Each 3 m section of a robot track's hollow beam is closed by a frame at both ends. It must join to the next section or take an end cover. Heights are from the floor, widths from the beam's middle.
- Tubes end on it: 110 to 170 mm out at heights 490 to 610, and 120 to 170 mm out at 50 to 150. Side plates lie 155 to 159 mm out.
- A drive passes through: up to 126 mm out between heights 280 and 460, 108 mm out above 490.
- End cover: four M12 screws, 146 mm out, at heights 310.5 and 565.5. A panel on its inner face stands inside the frame, up to 105 mm out between heights 155 and 319; where sections join, cables pass there.
- Earth screw M6, 38 mm out at height 130.
- Sections must line up again after transport; one wall may pass 34 kN across the joint.
- The welded section is heated to 600 °C, and the lower tubes are otherwise sealed.
- At most 210 mm out. 400 a year.

The passing drive rules out a closed plate, so the frame is a U: a 100 mm sill and two legs. The opening is 260 mm wide up to height 490 and 220 mm above, which leaves 4 mm beside the drive below and 2 mm above.

It is laser cut from S235 with stock on the face, and milled to 18 mm after welding, because welding pulls the face out of square. The legs have no room for joint bolts, so ears reach 200 mm out, beyond the side plates. They carry four M16 bolts and two reamed 16 mm dowel holes; four more bolts sit in the sill. One dowel alone would take the 34 kN at 169 MPa.

A 6.6 mm vent into each lower tube lets air out in the furnace. All four frames are alike, so one jig drills them.

The model, in build123d:

```python
"""End frame. Closes each end of a section; takes the next section or an end plate.

Drawn lying flat: x runs across from the beam's middle, y up from the floor, z through the thickness.
"""

from collections import namedtuple
from math import cos, pi
from build123d import *

SIDES = (-1, 1)
SHEET = 5
SECTION_L, BEAM_HALF, BEAM_Z0, BEAM_Z1 = 3000, 170, 50, 610
TOP_W, TOP_H, BOTTOM_W, BOTTOM_H = 60, 120, 50, 100
TOP_WALL = 6
WEB_T = 4
TOP_Z = BEAM_Z1 - TOP_H / 2
WEB_Y, WEB_Z0, WEB_Z1 = 155, BEAM_Z0 + BOTTOM_H, BEAM_Z1 - TOP_H
FRAME_T, FRAME_R = 18, 10
VENT_D = 6.6  # through the end frames: the bottom chords breathe during welding and stress relief
EAR_HALF, EAR_Z0, EAR_Z1, EAR_BOLT_Y = 200, 230, 450, 178
THROAT_HALF, BAY_HALF = BEAM_HALF - TOP_W, 130  # the drive runs between the walls
DIAPHRAGM_T = 10
TRAY_Z = 180
SERVICE_X = 2175
SERVICE_Z = 330
SERVICE_L = 390
SERVICE_H = 240
SERVICE_LAP = 18
STRIP_T = 8
STRIP_Z = 495
STRIP_SCREW_Z = 512
FOOT_PITCH, FEET = 450, 7
STATIONS = [FOOT_PITCH * (k - FEET // 2) for k in range(FEET)]
STUD_OUT = 28
FLOOR_T = 20
FLOOR_Y = 188
ANCHOR_X = 69
END_T = 12
PANEL_Z = 237
PANEL_SCREWS = (186, 140)
EARTH_Y = 38
EARTH_Z = 130
RAIL_Y = 130
RAIL_Z = 628
RAIL_PITCH = 80
BLOCK_H = 42
BLOCK_SCREWS = (52, 72)
BLOCKS = [(-205, 1), (-35, -1), (205, 1)]  # place along the carriage and end that is greased: a pair under the drive and under each robot seat
SEAT_Y = 108
SEAT_T = RAIL_Z - BEAM_Z1
SEAT_LONG = 1520
SEAT_SHORT = 1440
MODULE = 3
TOOTH_PITCH = 10
RACK_L = 1000
RACK_W = 29
RACK_Z = 598
RACK_HOLE_IN = 9
RACK_SCREW_PITCH = 125
RACK_DOWEL_IN = 35
RACK_SEAT_W = 20
RACK_SEAT_H = 28
PINION_TEETH, FELT_TEETH = 30, 18
PINION_R, FELT_R = (n * TOOTH_PITCH / 2 / pi for n in (PINION_TEETH, FELT_TEETH))
PITCH_LINE_Y, MESH_Z = SEAT_Y - RACK_W + MODULE, RACK_Z + RACK_W / 2
PINION_FACE = 31
HUB_L = 39
SHAFT_SHOULDER = 18
CARRIAGE_X, CARRIAGE_L, CARRIAGE_W, CARRIAGE_T = 2345, 550, 374, 30
UNDER_Z = RAIL_Z + BLOCK_H
SKIRT_T = 3
SKIRT_SCREW_X = (-205, 0, 205)
FLANGE_SCREW_Y = (-135, -80, 80, 135)
FLANGE_SCREW_Z = 682
ROBOT_X = 2430
ROBOT_SEAT_H = 35
ROBOT_BOLT, ROBOT_PIN = (100, 118), (100, 75)
ROBOT_SEAT_SCREWS, ROBOT_SEAT_DOWEL = [(88, 141), (124, 103)], (135, 30)  # a screw on each side of each of the robot's bolts
BOX_H = 26
BOX_SCREWS = 80
PORT_X = ROBOT_X - 16
TERMINAL_Y = 24
TERMINAL_SCREW_X = 26
DUCT_STEPS = [(116, 40, 14), (136, 171, 20)]  # under the deck, for the robot's cables and for their sockets' nuts: width, from y, depth
DUCT_GRIP_Y = 100
DUCT_GRIP_SCREW_X = (-23, 33)
HATCH_T = 8
HATCH_CIRCLE = 119
LUBE_X = 2155
LUBE_Y = -72
MANIFOLD_SCREW_X = 50
CLIP_SCREW_Y = -17
CHEEK_CLIP, HATCH_CLIP, FRONT_CLIP_X, FRONT_CLIP_Y = (2260, -50), (2236, 75), (2365, 2462), 10
COVER_SCREW_Y, COVER_SCREW_Z = (-168, -55, 55, 168), 714
DRIVE_X, DRIVE_Y, FELT_X, FELT_Y = 2175, PITCH_LINE_Y - PINION_R, 2315, PITCH_LINE_Y - FELT_R
PINION_Z = MESH_Z - PINION_FACE / 2 - HUB_L
DRIVE_Z = PINION_Z - SHAFT_SHOULDER
DRIVE_T = 22
CHEEK_H = UNDER_Z - DRIVE_Z - DRIVE_T
CHEEK_X = 85
CHEEK_Y = 15
CHEEK_SCREW_Y = 35
JOURNAL_D = 16
GEAR_CIRCLE = 165
OVERTRAVEL, BUFFER_STROKE = 45, 74
TRAVEL = (-2 * CARRIAGE_X - OVERTRAVEL - BUFFER_STROKE, OVERTRAVEL + BUFFER_STROKE)
BUFFER_X = ROBOT_X
BUFFER_Y = -75
BUFFER_L = 126
BUMPER_L = 100
BUMPER_H = 110
BUMPER_SCREWS = (50, 30)
STOP_L = 110
STOP_H = 140
STOP_SCREW_X = 36
STOP_X = [BUFFER_X + end + s * (BUMPER_L / 2 + BUFFER_L + STOP_L / 2) for s, end in zip(SIDES, TRAVEL)]
LEDGE_W = 100
LEDGE_T = 25
LEDGE_X, LEDGE_Y = (SECTION_L + STATIONS[-2] + STATIONS[-1]) / 2, LEDGE_W / 2 - WEB_Y
SWITCH, SWITCH_X, SWITCH_Y, SWITCH_SCREWS = (40, 49, 16), BUFFER_X - 30, -23, [(-12.5, -38), (12.5, -38)]
SWITCH_Z = [UNDER_Z - BUMPER_H - SWITCH[2] * (k + 0.5) for k in range(3)]
CAM_SCREW_X = 84
CAM_LEAD = 70
CAM_X = [SWITCH_X + d for d in (CAM_LEAD, 0, -2 * CARRIAGE_X - CAM_LEAD)]  # far limit, home, near limit
LINK_PITCH = 100
LINK_H = 64
LINK_BEND = 30
CHAIN_X = 200
CHAIN_Y = 10
LINKS = 31
LINKS_DOWN = 25
CHAIN_SCREW_X = 50
TRAY_T = 2
TRAY_SCREW_Y = 66
CHAIN_Z = TRAY_Z + TRAY_T + LINK_H / 2
TOW_L = 40
TOW_SCREW_Y = 25


def link_heading(k, travel=0):
    """Degrees by which link k has risen round the loop, which moves at half the carriage's speed."""
    return min(max(LINK_BEND * (k - LINKS_DOWN + 1 - travel / (2 * LINK_PITCH)), 0), 180)


PINS = [Vector(CHAIN_X, CHAIN_Y, CHAIN_Z)]
for link in range(LINKS):
    PINS.append(PINS[-1] + Vector(LINK_PITCH, 0, 0).rotate(Axis.Y, -link_heading(link)))
TOW_X, TOW_H = PINS[-1].X - CHAIN_SCREW_X, UNDER_Z - PINS[-1].Z - LINK_H / 2
OUTER, INNER = -10, 13.5  # the chain's two tiers, from its pins toward the inside of the loop
LANES = {"earth": (-42, OUTER), "robot power": (-24, OUTER), "spare": (-1, OUTER), "air": (18, OUTER), "robot signal": (36, OUTER),
         "switches": (-40, INNER), "servo": (0, INNER), "encoder": (38, INNER)}
TOW_GRIP_SCREWS = 24
BOND_X = 2456
BOND_Y = CHAIN_Y + LANES["earth"][0]
Metric = namedtuple("Metric", "pitch clear head bore key flats")
M = {3: Metric(0.5, 3.4, 5.5, 6.5, 2.5, 5.5), 4: Metric(0.7, 4.5, 7, 8, 3, 7), 5: Metric(0.8, 5.5, 8.5, 10, 4, 8),
     6: Metric(1, 6.6, 10, 11, 5, 10), 8: Metric(1.25, 9, 13, 15, 6, 13), 10: Metric(1.5, 11, 16, 18, 8, 16),
     12: Metric(1.75, 13.5, 18, 20, 10, 18), 16: Metric(2, 17.5, 24, 26, 14, 24), 20: Metric(2.5, 22, 30, 33, 17, 30)}
SUNK_HEAD = 2.24
UP = (0, 0, 1)
DOWN = (0, 0, -1)
BACK = (-1, 0, 0)
FAR = (0, 1, 0)
NEAR = (0, -1, 0)
Holes = namedtuple("Holes", "kind size at depth way blind sink pitch spare", defaults=(DOWN, False, 0, None, 3))


def grid(dx, dy, z, x=0, y=0):
    return [(x + a * dx / 2, y + b * dy / 2, z) for a in (SIDES if dx else [0]) for b in (SIDES if dy else [0])]


def circle_of_four(d, z, x=0, y=0):
    return grid(d * cos(pi / 4), d * cos(pi / 4), z, x, y)


def row(length, pitch, y, z):
    return [(pitch * (k + 0.5) - length / 2, y, z) for k in range(length // pitch)]


def pitch_of(holes):
    return holes.pitch or M[holes.size].pitch


def tap_drill(holes):
    """Diameter and depth of the drilled hole under a thread."""
    return round(holes.size - pitch_of(holes), 1), holes.depth + holes.spare * pitch_of(holes) * holes.blind


def rail_seat_holes(length):
    return {"rail": Holes("tapped", 8, row(length, RAIL_PITCH, RAIL_Y - SEAT_Y, SEAT_T), 13, blind=True, spare=2)}


def cam_holes(side):
    at = [(x - side * SECTION_L / 2 + s * CAM_SCREW_X, TOP_W / 2, z - TOP_Z) for x, z in zip(CAM_X, SWITCH_Z) if x * side > 0 for s in SIDES]
    return Holes("tapped", 4, at, TOP_WALL, NEAR)


def cover_holes(kind, thickness):
    return Holes(kind, 4, [(y, COVER_SCREW_Z, thickness) for y in COVER_SCREW_Y], thickness)


ROBOT_U, DRIVE_U, LUBE_U, BUFFER_U, FELT_U, TOW_U, BOND_U, PORT_U = (
    x - CARRIAGE_X for x in (ROBOT_X, DRIVE_X, LUBE_X, BUFFER_X, FELT_X, TOW_X, BOND_X, PORT_X))
CLIPS = [Pos(*CHEEK_CLIP), Pos(*HATCH_CLIP) * Rot(0, 0, 90), *[Pos(x, FRONT_CLIP_Y) for x in FRONT_CLIP_X]]
STOP_U = [x - s * LEDGE_X for s, x in zip(SIDES, STOP_X)]  # each ledge is drilled for both ends
EAR_Z = (EAR_Z0 + EAR_Z1) / 2
SERVICE_AT = (SERVICE_X - SECTION_L / 2, (WEB_Z0 + WEB_Z1) / 2 - SERVICE_Z)
SERVICE_HOLES = Holes("clear", 5, [p for dx in (0, SERVICE_L + SERVICE_LAP) for p in grid(dx, SERVICE_H + SERVICE_LAP, SKIRT_T)], SKIRT_T)
RACK_SEAT_HOLE_Y = SEAT_Y - RACK_HOLE_IN - THROAT_HALF + RACK_SEAT_W / 2
HOLES = {
    "strip_chord": {"cams": cam_holes(-1),
                    "strip": Holes("tapped", 4, [(x, -TOP_W / 2, STRIP_SCREW_Z - TOP_Z) for x in STATIONS], TOP_WALL, FAR)},
    "cam_chord": {"cams": cam_holes(1)},
    "side_strip": {"screws": Holes("countersunk", 4, [(x, STRIP_SCREW_Z - STRIP_Z, STRIP_T) for x in STATIONS], STRIP_T)},
    "diaphragm": {"tray": Holes("tapped", 5, [(CHAIN_Y + s * TRAY_SCREW_Y, TRAY_Z, DIAPHRAGM_T / 2) for s in SIDES], 12, NEAR, True)},
    "end_frame": {
        "splice": Holes("clear", 16, grid(2 * EAR_BOLT_Y, 150, FRAME_T, 0, EAR_Z) + [(y, 96, FRAME_T) for y in (-84, -28, 28, 84)], FRAME_T),
        "dowels": Holes("reamed", 16, grid(2 * EAR_BOLT_Y, 0, FRAME_T, 0, EAR_Z), FRAME_T),
        "plate": Holes("tapped", 12, grid(292, 255, FRAME_T, 0, 438), FRAME_T),
        "earth": Holes("tapped", 6, [(EARTH_Y, EARTH_Z, FRAME_T)], FRAME_T)},
    "end_plate": {"frame": Holes("countersunk", 12, grid(292, 255, END_T, 0, 438), END_T),
                  "cover": cover_holes("countersunk", END_T),
                  "panel": Holes("tapped", 5, grid(*PANEL_SCREWS, 0, 0, PANEL_Z), 6.5, UP, True)},
    "long_rail_seat": rail_seat_holes(SEAT_LONG),
    "short_rail_seat": rail_seat_holes(SEAT_SHORT),
    "rack_seat": {"rack": Holes("tapped", 8, row(RACK_L, RACK_SCREW_PITCH, RACK_SEAT_HOLE_Y, RACK_SEAT_H), 18, blind=True),
                  "dowels": Holes("reamed", 8, grid(2 * RACK_DOWEL_IN, 0, RACK_SEAT_H, 0, RACK_SEAT_HOLE_Y), 14, blind=True)},
    "floor_plate": {"stud": Holes("tapped", 20, [(0, BEAM_HALF + STUD_OUT - FLOOR_Y, FLOOR_T)], FLOOR_T),
                    "anchors": Holes("clear", 16, grid(2 * ANCHOR_X, 0, FLOOR_T, 0, BEAM_HALF + STUD_OUT - FLOOR_Y), FLOOR_T)},
    "stop_ledge": {"screws": Holes("tapped", 16, [p for x in STOP_U for p in grid(2 * STOP_SCREW_X, 0, LEDGE_T, x, BUFFER_Y - LEDGE_Y)], LEDGE_T),
                   "dowels": Holes("reamed", 16, [(x, BUFFER_Y - LEDGE_Y, LEDGE_T) for x in STOP_U], LEDGE_T)},
    "stop_block": {"screws": Holes("counterbored", 16, grid(2 * STOP_SCREW_X, 0, STOP_H), STOP_H, sink=22),
                   "dowel": Holes("reamed", 16, [(0, 0, 0)], 20, UP, True)},
    "service_web": {"cover": Holes("tapped", 5, [(x + SERVICE_AT[0], y + SERVICE_AT[1], WEB_T) for x, y, _ in SERVICE_HOLES.at], WEB_T)},
    "bellows_frame": {"screws": cover_holes("tapped", SHEET)},
    "carriage_plate": {
        "blocks": Holes("counterbored", 10, [p for x, _ in BLOCKS for s in SIDES for p in grid(*BLOCK_SCREWS, CARRIAGE_T, x, s * RAIL_Y)], CARRIAGE_T, sink=13),
        "buffer": Holes("counterbored", 12, grid(*BUMPER_SCREWS, CARRIAGE_T, BUFFER_U, BUFFER_Y), CARRIAGE_T, sink=13),
        "buffer dowels": Holes("reamed", 12, grid(0, BUMPER_SCREWS[1], 0, BUFFER_U, BUFFER_Y), 16, UP, True),
        "eccentrics": Holes("reamed", JOURNAL_D, grid(2 * CHEEK_X, 0, CARRIAGE_T, DRIVE_U, CHEEK_Y), CARRIAGE_T),
        "tow": Holes("counterbored", 6, grid(0, 2 * TOW_SCREW_Y, CARRIAGE_T, TOW_U, CHAIN_Y), CARRIAGE_T, sink=10),
        "clips": Holes("tapped", 4, [tuple((Pos(-CARRIAGE_X, 0) * clip * Pos(0, CLIP_SCREW_Y)).position) for clip in CLIPS], 10, UP, True),
        "duct clamp": Holes("tapped", 4, [(ROBOT_U + x, DUCT_GRIP_Y, DUCT_STEPS[0][2]) for x in DUCT_GRIP_SCREW_X], 10.5, UP, True),
        "seats": Holes("tapped", 12, [p for x, y in ROBOT_SEAT_SCREWS for p in grid(2 * x, 2 * y, CARRIAGE_T, ROBOT_U)], CARRIAGE_T),
        "dowels": Holes("reamed", 10, grid(2 * ROBOT_SEAT_DOWEL[0], 2 * ROBOT_SEAT_DOWEL[1], CARRIAGE_T, ROBOT_U), 14, blind=True),
        "hatch": Holes("tapped", 6, circle_of_four(HATCH_CIRCLE, CARRIAGE_T, DRIVE_U, DRIVE_Y), 14, blind=True),
        "manifold": Holes("tapped", 5, grid(2 * MANIFOLD_SCREW_X, 0, CARRIAGE_T, LUBE_U, LUBE_Y), 12, blind=True),
        "box": Holes("tapped", 4, grid(BOX_SCREWS, BOX_SCREWS, CARRIAGE_T, ROBOT_U), 11, blind=True),
        "terminals": Holes("tapped", 4, grid(2 * TERMINAL_SCREW_X, 0, CARRIAGE_T, ROBOT_U, TERMINAL_Y), 11, blind=True),
        "felt": Holes("tapped", 10, [(FELT_U, FELT_Y, 0)], 18, UP, True),
        "bond": Holes("tapped", 6, [(BOND_U, BOND_Y, 0)], 12, UP, True),
        **{f"flange {s}": Holes("tapped", 6, [(s * CARRIAGE_L / 2, y, FLANGE_SCREW_Z - UNDER_Z) for y in FLANGE_SCREW_Y], 13, (-s, 0, 0), True) for s in SIDES},
        **{f"skirt {s}": Holes("tapped", 5, [(x, s * CARRIAGE_W / 2, CARRIAGE_T / 2) for x in SKIRT_SCREW_X], 9, (0, -s, 0), True) for s in SIDES}},
    "robot_seat": {"screws": Holes("counterbored", 12, [p for x, y in ROBOT_SEAT_SCREWS for p in grid(0, 2 * y, ROBOT_SEAT_H, x)], ROBOT_SEAT_H, sink=13),
                   "pin": Holes("reamed", 12, [(*ROBOT_PIN, ROBOT_SEAT_H)], 19, blind=True),
                   "robot": Holes("tapped", 16, grid(0, 2 * ROBOT_BOLT[1], ROBOT_SEAT_H, ROBOT_BOLT[0]), ROBOT_SEAT_H),
                   "dowels": Holes("reamed", 10, grid(0, 2 * ROBOT_SEAT_DOWEL[1], 0, ROBOT_SEAT_DOWEL[0]), 12, UP, True)},
    "junction_box": {"screws": Holes("countersunk", 4, grid(BOX_SCREWS, BOX_SCREWS, BOX_H), BOX_H)},
    "drive_plate": {"reducer": Holes("tapped", 10, circle_of_four(GEAR_CIRCLE, 0), DRIVE_T, UP),
                    "cheeks": Holes("clear", 10, grid(2 * CHEEK_X, 2 * CHEEK_SCREW_Y, 0, 0, CHEEK_Y - DRIVE_Y), DRIVE_T, UP),
                    "dowels": Holes("reamed", 10, grid(2 * CHEEK_X, 0, 0, 0, CHEEK_Y - DRIVE_Y), DRIVE_T, UP)},
    "cheek": {"top": Holes("tapped", 10, grid(0, 2 * CHEEK_SCREW_Y, CHEEK_H), 21, blind=True),
              "bottom": Holes("tapped", 10, grid(0, 2 * CHEEK_SCREW_Y, 0), 21, UP, True),
              "dowel": Holes("reamed", 10, [(0, 0, 0)], 12, UP, True)},
    "buffer_block": {"screws": Holes("tapped", 12, grid(*BUMPER_SCREWS, BUMPER_H), 26, blind=True),
                     "dowels": Holes("reamed", 12, grid(0, BUMPER_SCREWS[1], BUMPER_H), 16, blind=True),
                     "switches": Holes("tapped", 5, [(x + SWITCH_X - BUFFER_X, y + SWITCH_Y - BUFFER_Y, 0) for x, y in SWITCH_SCREWS], 14, UP, True)},
    "tow_block": {"screws": Holes("clear", 6, grid(0, 2 * TOW_SCREW_Y, TOW_H), TOW_H),
                  "clamp": Holes("clear", 5, grid(0, TOW_GRIP_SCREWS, TOW_H / 2, TOW_L / 2), TOW_L, BACK)},
    "pinion_cover": {"screws": Holes("clear", 6, circle_of_four(HATCH_CIRCLE, HATCH_T), HATCH_T)},
}
VENT_HOLES = Holes("drilled", VENT_D, grid(2 * BEAM_HALF - BOTTOM_W, 0, FRAME_T, 0, BEAM_Z0 + BOTTOM_H / 2), FRAME_T)


def drill(*patterns):
    """Cuts hole patterns into the part that is being built."""
    for h in patterns:
        with Locations(*[Plane(p, z_dir=-Vector(h.way)) for p in h.at]):
            if h.kind == "counterbored":
                CounterBoreHole(M[h.size].clear / 2, M[h.size].bore / 2, h.sink, h.depth)
            elif h.kind == "countersunk":
                CounterSinkHole(M[h.size].clear / 2, SUNK_HEAD * h.size / 2, h.depth, 90)
            else:
                Hole((M[h.size].clear if h.kind == "clear" else h.size) / 2, h.depth)
            if h.kind == "tapped" and h.blind:
                Hole(tap_drill(h)[0] / 2, tap_drill(h)[1])


def mirrored(half):
    """The corners of an outline that is symmetric about the upright axis, from its right half."""
    return half + [(-u, v) for u, v in reversed(half)]


with BuildPart() as part:
    with BuildSketch() as outline:
        Polygon(*mirrored([(BEAM_HALF, BEAM_Z0), (BEAM_HALF, EAR_Z0), (EAR_HALF, EAR_Z0), (EAR_HALF, EAR_Z1), (BEAM_HALF, EAR_Z1),
                           (BEAM_HALF, BEAM_Z1), (THROAT_HALF, BEAM_Z1), (THROAT_HALF, WEB_Z1), (BAY_HALF, WEB_Z1), (BAY_HALF, WEB_Z0)]), align=None)
        fillet([v for v in outline.vertices() if abs(v.X) == BAY_HALF or (abs(v.X) == BEAM_HALF and v.Y in (EAR_Z0, EAR_Z1))], FRAME_R)
    extrude(amount=FRAME_T)
    drill(*HOLES["end_frame"].values(), VENT_HOLES)

result = part.part
```
